Please design the foot of a small laboratory mixer that shakes sideways while it runs. Four of them hold 3.1 kg on a smooth bench and must keep it from walking, so plain friction should get some help. We use 40,000 a year.

The foot fits from below into a hole in a 4 mm metal floor. The hole is 6.0 mm across at the inner face and widens to 6.4 mm at the underside, which must stand 7 mm above the bench. It should go in by hand, without tools or glue, and stay in when the mixer is lifted off the bench.

Reckon with up to 30 N down on one foot, 10 N up and 5 N sideways, at 25 turns a second for long runs and up to 53 for short ones. The bench may be wet with water, ethanol or dilute bleach, at 5 to 40 °C.

Friction needs help, so the foot is a suction cup, compression-moulded in NBR. It is 21 mm across and hollowed 1.8 mm deep. The hollow covers a 19 mm circle, 283 mm², so every 0.01 MPa of suction holds it down with 2.8 N, and the 10 N up needs about 0.035 MPa.

The cup thins from about 2 mm near the neck to 0.9 mm at its edge, so that the lip can follow the bench. A separate mould part forms the hollow, because flash across the lip would let air in.

Above the cup a shoulder 9.4 mm across bears on the floor's underside. It stands 8.2 mm above the bench while the cup is unloaded. Once the cup is pressed down to suck, the mixer's weight (7.6 N a foot) and the suction keep its lip flat, and the neck sinks by the hollow's height at the neck's edge, about 1.2 mm. The underside then stands at the 7 mm asked for; a shoulder at 7 mm would let it down to about 5.8 mm. The 6 mm stem fits the hole's narrow end. Its head is 8.6 mm across and tapers to 4 mm at the tip: the tip enters the hole freely, the rubber squeezes through, and the flat underside of the head then holds it.

CAD program (CadQuery, mm):

```python
"""Foot."""

import cadquery as cq

FOOT_H = 8.2  # unloaded; 7 once the cup is pressed flat
FLOOR_Z = FOOT_H + 4
FOOT_D = 21
STEM_D = 6


def make_foot():
    """Suction cup; its mushroom head snaps through the base."""
    r, stem = FOOT_D / 2, STEM_D / 2
    return (
        cq.Workplane("XZ")
        .moveTo(0, 1.8)
        .radiusArc((r - 1, 0), 26)
        .lineTo(r, 0)
        .lineTo(r, 0.9)
        .lineTo(5.5, 3.4)
        .radiusArc((4.7, 4.8), 1.8)
        .lineTo(4.7, FOOT_H)
        # stem and head
        .lineTo(stem, FOOT_H)
        .lineTo(stem, FLOOR_Z)
        .lineTo(stem + 1.3, FLOOR_Z)
        .lineTo(stem + 1.3, FLOOR_Z + 0.8)
        .lineTo(stem - 1, FLOOR_Z + 3.5)
        .lineTo(0, FLOOR_Z + 3.5)
        .close()
        .revolve(360, (0, 0, 0), (0, 1, 0))
    )


result = make_foot()
```
